This plate holds the motor that raises and lowers a robot's quill through a toothed belt, and it must let us tension that belt. Sixty a year.

Datum is the motor's axis, with x along the belt.
- Four posts with M4 threads in their tops carry the plate, at x = ±20, y = ±39 mm.
- The motor stands on top, shaft down. It has a 60 mm square flange, a pilot 50 mm across and 3 mm high, and four M5 screws on a 70 mm circle, which come from the motor's side.
- A 230 g brake hangs below on two posts with M5 studs, at x = 0, y = ±38 mm. It grips the motor's pulley, so it has to follow the motor when the belt is set.

The motor's peak torque is 1.92 N m on a pulley of 28.6 mm pitch radius. The belt needs ±1.5 mm of adjustment. Another motor begins 37.3 mm from the axis along the belt. It slides by ±1.5 mm for its own belt, and so can come as near as 35.8 mm.

Motor and brake must move as one, so both are fixed to the plate and the plate slides on its posts. Four slots, 4.5 mm wide with 3 mm between their end centres, give the ±1.5 mm along the belt and guide it straight.

The belt's working pull is 1.92 / 0.0286 = 67 N, which is small. The thickness follows from the threads: 6 mm of aluminium gives M5 a little over one diameter. The motor's four screws and the brake's two studs go straight into the plate, so no nuts are needed in the narrow space below.

A 50 mm bore with a lead-in takes the motor's pilot and sets the pulley's place.

The outline is 64 x 91 mm: 2 mm beyond the motor's flange along the belt, and 4.25 mm outside the slots across it. At the end of its travel it reaches 33.5 mm toward the next motor, inside the 35.8 mm. It is milled from plate, tumbled and anodised.

CAD program (FreeCAD, mm):

```python
"""Lift motor plate."""

import math
import FreeCAD as App
import Part
from FreeCAD import Vector

CLEAR = {3: 3.4, 4: 4.5, 5: 5.5, 6: 6.6, 8: 9, 16: 17.5}
LEAD_IN = 0.5
MOTORS = {400: (60, 50, 70, 5, 14, 30, 86), 200: (60, 50, 70, 5, 14, 30, 68), 100: (40, 30, 46, 4, 8, 25, 70)}
MOTOR_PLATE_T = 6
PLATE_SLOT = 3
LIFT_POSTS = [(u * 20, v * 39) for u in (-1, 1) for v in (-1, 1)]
ROLL_POSTS = [(u * 13, v * 37) for u in (-1, 1) for v in (-1, 1)]
BRAKE_POSTS = [(0, v * 38) for v in (-1, 1)]


def ring(diameter, count, start=0):
    """Points on a bolt circle."""
    return polar(diameter, [start + 360 * k / count for k in range(count)])


def polar(diameter, angles):
    return [(diameter / 2 * math.cos(math.radians(a)), diameter / 2 * math.sin(math.radians(a))) for a in angles]


def pad(length, width, z0, z1, r):
    """A rectangle with rounded corners, extruded from z0 to z1."""
    box = Part.makeBox(length, width, z1 - z0, Vector(-length / 2, -width / 2, z0))
    corners = [e for e in box.Edges if abs(e.Vertexes[0].Z - e.Vertexes[1].Z) > 1e-6]
    return box.makeFillet(r, corners)


def bore(diameter, z0, z1, points):
    return [Part.makeCylinder(diameter / 2, z1 - z0, Vector(u, v, z0)) for u, v in points]


def seat(diameter, z0, z1):
    """Bore from z0 to z1 with a lead-in at z0."""
    r, into = diameter / 2, math.copysign(LEAD_IN, z1 - z0)
    direction = Vector(0, 0, into)
    return [
        Part.makeCone(r + LEAD_IN, r, LEAD_IN, Vector(0, 0, z0), direction),
        Part.makeCylinder(r, abs(z1 - z0) - LEAD_IN, Vector(0, 0, z0 + into), direction),
    ]


def slots(length, width, z0, z1, points):
    a, r = length / 2, width / 2
    cutters = []
    for u, v in points:
        p1, p2 = Vector(u - a, v - r, z0), Vector(u + a, v - r, z0)
        p3, p4 = Vector(u + a, v + r, z0), Vector(u - a, v + r, z0)
        wire = Part.Wire([
            Part.LineSegment(p1, p2).toShape(),
            Part.Arc(p2, Vector(u + a + r, v, z0), p3).toShape(),
            Part.LineSegment(p3, p4).toShape(),
            Part.Arc(p4, Vector(u - a - r, v, z0), p1).toShape(),
        ])
        cutters.append(Part.Face(wire).extrude(Vector(0, 0, z1 - z0)))
    return cutters


def make_motor_plate(watts):
    """Its slots tension the belt."""
    size, pilot, circle, screw, *_ = MOTORS[watts]
    posts = LIFT_POSTS if watts == 200 else ROLL_POSTS
    plate = pad(size + 4, 2 * posts[-1][1] + 13, 0, MOTOR_PLATE_T, r=5)
    cutters = seat(pilot, MOTOR_PLATE_T, 0)
    cutters += bore(screw, 0, MOTOR_PLATE_T, ring(circle, 4, 45))
    cutters += slots(PLATE_SLOT, CLEAR[4], 0, MOTOR_PLATE_T, posts)
    if watts == 200:
        cutters += bore(5, 0, MOTOR_PLATE_T, BRAKE_POSTS)
    for cutter in cutters:
        plate = plate.cut(cutter)
    return plate.removeSplitter()


result = make_motor_plate(200)
Part.show(result)
```
